A folding drone arm is locked by a sleeve that draws two fittings together, face to face. Distances run along the arm from that joint face. The inner fitting has a male thread M52 x 3 over the 15.5 mm behind the face. The outer fitting has a flange of 48.4 mm diameter up to 20 mm ahead of it, then a nose of 44.5 mm up to 54 mm. Nothing may reach more than 18.5 mm behind the face, where the hinge stands.

Full thrust, 270 N at 350 mm, bends the joint with 95 N m. The sleeve is turned by bare or gloved hand, outdoors, hundreds of times. A sprung pawl with a tooth up to 2.8 mm wide bears on its rear rim, 28 mm from the axis, and must keep it from unscrewing. 400 a year.

This is a union nut: a thread at one end and a shoulder behind the flange at the other. Apart from its flutes and notches it is round, so it is turned from 7075 tube, and anodised against wear in the thread.

The sleeve is 66 mm long and starts 17 mm behind the joint face, clear of the hinge. Its M52 x 3 thread is 19 mm long, followed by a 5 mm relief. A 48.75 mm bore passes over the flange, and the shoulder bears on the flange's far side.

Even if the sleeve took all the bending, the thinnest ring in the load path, 58 mm outside and 52.4 mm inside at the relief, would see 95 N m / 6.4 cm³ = 15 MPa. Grip therefore sets the 59 mm outside, with 32 shallow flutes. Each flute ends in a notch 3 mm wide and 2 mm deep, so the pawl finds a hold every 11°. Under the notches 1.5 mm of wall remains over the thread. The front tapers to 50 mm.

CAD program (CadQuery, mm):

```python
"""Lock sleeve. A union nut: it screws onto the inner fitting (the socket) and clamps the outer one (the plug) to it. Each flute ends in a square notch for the pawl.
Origin on the axis at the rear rim, 17 mm behind the joint face; z runs outward along the arm. SLEEVE_X and FLANGE_TO count from the hinge's axis, 30 mm behind that face."""

import cadquery as cq

LEAD_IN = 0.5
LOCK_D = 52
FLANGE_TO = 50
PLUG_D = 44.5
SLEEVE_X, SLEEVE_L, SLEEVE_D, SLEEVE_NOSE_D, SLEEVE_TAPER = 13, 66, 59, 50, 30
SLEEVE_FLUTES = 32
FLUTE_D = 10
FLUTE_DEPTH = 0.5
FLUTE_L = 39.5
SLEEVE_THREAD_L, SLEEVE_RELIEF, SLEEVE_CORE = 19, 5, 48.75
NOTCH_W, NOTCH_DEPTH, NOTCH_L, NOTCH_R = 3, 2, 5, 0.75


def sleeve_bore():
    """From its mouth: thread M52 x 3, its relief, the bore over the plug's flange, the shoulder behind that flange, and the nose."""
    r, core, nose = LOCK_D / 2, SLEEVE_CORE / 2, PLUG_D / 2 + 0.1
    relief, shoulder = SLEEVE_THREAD_L + SLEEVE_RELIEF, FLANGE_TO - SLEEVE_X
    return [(r + LEAD_IN, 0), (r, LEAD_IN), (r, SLEEVE_THREAD_L), (r + 0.2, SLEEVE_THREAD_L), (r + 0.2, relief), (core, relief), (core, shoulder),
            (nose + 0.2, shoulder), (nose, shoulder + 0.2), (nose, SLEEVE_L)]


def sleeve_skin():
    r = SLEEVE_D / 2
    return [(SLEEVE_NOSE_D / 2 - 1, SLEEVE_L), (SLEEVE_NOSE_D / 2, SLEEVE_L - 1), (r, SLEEVE_L - SLEEVE_TAPER), (r, LEAD_IN), (r - LEAD_IN, 0)]


sleeve = (
    cq.Workplane("XZ")
    .polyline([*sleeve_bore(), *sleeve_skin()])
    .close()
    .revolve(360, (0, 0, 0), (0, 1, 0))
)
flutes = (
    cq.Workplane("XY")
    .polarArray(SLEEVE_D / 2 - FLUTE_DEPTH + FLUTE_D / 2, 0, 360, SLEEVE_FLUTES)
    .circle(FLUTE_D / 2)
    .extrude(FLUTE_L)
)
notches = (
    cq.Workplane("XY")
    .polarArray(SLEEVE_D / 2, 0, 360, SLEEVE_FLUTES)
    .rect(2 * NOTCH_DEPTH, NOTCH_W)
    .extrude(NOTCH_L)
    .edges("|Z")
    .fillet(NOTCH_R)
)

result = sleeve.cut(flutes).cut(notches)
```
